A balance reads true when the line on its pointer meets a fixed line, and this piece carries the fixed one. It is stuck into a recess 0.7 mm deep at its open side and 0.3 mm at the other, 8.7 mm wide and 40 mm high in a plastic flank; the pointer's line passes 1 mm from the recess's open side, level with its middle at zero, and swings 11.6 mm up and down. A difference of 0.8 mm must be plain to a pupil at arm's length, in classroom light; 20,000 a year.

The eye compares two short lines, so the fixed one must be crisp, close to the pointer and thinner than the 0.8 mm that has to be seen. It is 0.6 mm wide and 4 mm long, and begins 1 mm from the edge next to the pointer.

The plate is aluminium 5052 sheet, 0.46 mm thick, so it lies below the flank's surface beside the pointer and stands only about 0.1 mm proud at the recess's shallow side. The line is coined 0.2 mm deep before the plate is blanked, which fixes its place on the plate and keeps it from wearing off. White paint gives a bright ground, but it coats the groove too, and a white line on white shows only by its faint shadow, which is not plain at arm's length. So once the white has hardened, the groove is filled with black paint and the face wiped clean, before the plate is stuck in. That leaves a black line on a white ground. The model below shows the bare metal, with the groove open for the paint.

At 7.5 × 37.5 mm it drops into the recess with a little play, and it spans the pointer's whole 23 mm swing.

The part in CadQuery (millimetres):

```python
"""Zero plate."""

import cadquery as cq

ZERO_PLATE, ZERO_T, ZERO_LINE = (7.5, 37.5), 0.46, (4, 0.6)
ZERO_LINE_X = (ZERO_LINE[0] - ZERO_PLATE[0]) / 2 + 1

plate = (
    cq.Workplane("XY")
    .box(*ZERO_PLATE, ZERO_T, centered=(True, True, False))
    .edges("|Z")
    .fillet(0.5)
    .faces(">Z")
    .workplane(origin=(0, 0, ZERO_T))
    .center(ZERO_LINE_X, 0)
    .rect(*ZERO_LINE)
    .cutBlind(-0.2)  # filled with black paint over the hardened white
)

result = plate
```
